A user pulls this part by hand to free the swinging leg of a trailer jack, and its two ends lock the leg again. Take as datum the plane where the leg's bracket meets the fixed plate, midway between the lock holes: the holes lie at ±37 mm, 10.5 mm wide in the 5 mm bracket in front and 11 mm in the 5 mm plate behind, with 10.5 mm guide holes in a sheet 45 to 50 mm in front, and a 57 mm tube passes between the two sides with its axis 46 mm in front. Springs of 10.6 mm bore between guides and bracket push each side home with 22 to 39 N, a 12 mm pull must free the plate, each side carries 7.6 kN in shear at the datum, square to a line toward the pivot 37 mm below, and 10,000 a year work outdoors.

One bent rod makes both pins and the handle, so both pins always move together. I use 10 mm C45, zinc plated: 7.6 kN over 78.5 mm² is 97 MPa of shear.

The ends reach 10 mm behind the datum, right through the plate, and a 12 mm pull leaves them 2 mm clear. A 1 mm chamfer helps them find their holes.

The legs run straight for 69 mm, past the guides, with 3.5 mm to the tube on each side. They then splay by 30° and close in a slight bow, which leaves over 30 mm between tube and rod for the fingers. All bends have an inside radius of one rod diameter or more.

Each leg has a 4 mm cross hole just in front of the bracket, for a pin that stops the loop and takes the spring's push. The holes point at the pivot, so they lie on the neutral axis when the leg's load bends the rod.

The model, in FreeCAD:

```python
"""Lock loop."""

from math import cos, pi, radians, sin, tan

import FreeCAD as App
import Part
from FreeCAD import Vector

BRACKET_T = 5
LOOP_D = 10
LOCK_X = 37
LOOP_LEG = 69
LOOP_SPLAY = 30
LOOP_SLANT = 26
LOOP_BEND = 15
LOOP_BOW = 10
LOCK_IN = 10
LOOP_PIN_D = 4
LOOP_PIN_TURN = 45  # they point at the pivot, so that their holes lie on the neutral axis of the loaded legs


def loop_path():
    splay, bow = radians(LOOP_SPLAY), radians(LOOP_BOW)
    leg_z = LOOP_LEG - LOCK_IN
    knee_x = LOCK_X + LOOP_BEND * (1 - cos(splay))
    knee_z = leg_z + LOOP_BEND * sin(splay)
    slant_x = knee_x + LOOP_SLANT * sin(splay)
    slant_z = knee_z + LOOP_SLANT * cos(splay)
    x = slant_x + LOOP_BEND * (sin(bow) - cos(splay))
    z = slant_z + LOOP_BEND * (cos(bow) + sin(splay))

    # points halfway along the arcs
    knee_mid_x = LOCK_X + LOOP_BEND * (1 - cos(splay / 2))
    knee_mid_z = leg_z + LOOP_BEND * sin(splay / 2)
    mid = (pi / 2 - bow - splay) / 2
    bend_mid_x = slant_x + LOOP_BEND * (cos(mid) - cos(splay))
    bend_mid_z = slant_z + LOOP_BEND * (sin(mid) + sin(splay))
    top_z = z + x * tan(bow / 2)

    curves = [
        Part.LineSegment(Vector(LOCK_X, 0, -LOCK_IN), Vector(LOCK_X, 0, leg_z)),
        Part.Arc(Vector(LOCK_X, 0, leg_z), Vector(knee_mid_x, 0, knee_mid_z), Vector(knee_x, 0, knee_z)),
        Part.LineSegment(Vector(knee_x, 0, knee_z), Vector(slant_x, 0, slant_z)),
        Part.Arc(Vector(slant_x, 0, slant_z), Vector(bend_mid_x, 0, bend_mid_z), Vector(x, 0, z)),
        Part.Arc(Vector(x, 0, z), Vector(0, 0, top_z), Vector(-x, 0, z)),
        Part.Arc(Vector(-x, 0, z), Vector(-bend_mid_x, 0, bend_mid_z), Vector(-slant_x, 0, slant_z)),
        Part.LineSegment(Vector(-slant_x, 0, slant_z), Vector(-knee_x, 0, knee_z)),
        Part.Arc(Vector(-knee_x, 0, knee_z), Vector(-knee_mid_x, 0, knee_mid_z), Vector(-LOCK_X, 0, leg_z)),
        Part.LineSegment(Vector(-LOCK_X, 0, leg_z), Vector(-LOCK_X, 0, -LOCK_IN)),
    ]
    return Part.Wire([curve.toShape() for curve in curves])


profile = Part.Wire(Part.Circle(Vector(LOCK_X, 0, -LOCK_IN), Vector(0, 0, 1), LOOP_D / 2).toShape())
loop = loop_path().makePipeShell([profile], True, False)
end_edges = [edge for edge in loop.Edges if edge.CenterOfMass.z < -LOCK_IN + 0.01]
loop = loop.makeChamfer(1, end_edges)

turn = radians(LOOP_PIN_TURN)
for side in (-1, 1):
    center = Vector(side * LOCK_X, 0, BRACKET_T + LOOP_PIN_D / 2)
    axis = Vector(side * sin(turn), cos(turn), 0)
    pin = Part.Face(Part.Wire(Part.Circle(center, axis, LOOP_PIN_D / 2).toShape()))
    loop = loop.cut([pin.extrude(axis * LOOP_D), pin.extrude(axis * -LOOP_D)])

result = loop
Part.show(result)
```
